This is the spacer that holds a quadcopter's two decks 21 mm apart. Six stand upright between the decks. A seventh lies across the nose between two upright rails that are also 21 mm apart, so the same piece should serve there.

Each end takes an M3 screw, which enters by up to 7 mm. Printed sleeves and clips are pushed over some of the posts from the end and grip them by friction, so the outside must be round.

The upper deck carries the battery and an action camera, which press down with 30 N in a hard pull-out. Crashes add sideways knocks. Count on 2,100 a year.

Even if one post took all 30 N the load would be small, so the thread decides the size. A 5 mm diameter leaves 1 mm of aluminium round an M3 thread. That ring has an area of 12.6 mm², far more than the load needs and a fair reserve for knocks.

The post is turned to 21 mm long. A 2.5 mm core hole runs right through, which saves a little mass and lets chips out when the ends are tapped. Each thread is 8.5 mm deep, so the longest screw still has 1.5 mm to spare and clamps before it bottoms. The two ends are alike, so the post can't be fitted the wrong way round. A 0.3 mm chamfer on the edges leads the printed sleeves on.

The part in FreeCAD (millimetres):

```python
"""Post."""

import FreeCAD as App
import Part
from FreeCAD import Vector

POST_L = 21
POST_D, THREAD_L, M3_CORE, BREAK = 5, 8.5, 2.5, 0.3
d = POST_D
length = POST_L

bar = Part.makeCylinder(d / 2, length)
bar = bar.makeChamfer(BREAK, [e for e in bar.Edges if isinstance(e.Curve, Part.Circle)])
bar = bar.cut(Part.makeCylinder(M3_CORE / 2, length))
for z in (0, length - THREAD_L):
    bar = bar.cut(Part.makeCylinder(1.5, THREAD_L, Vector(0, 0, z)))

result = bar.removeSplitter()
Part.show(result)
```
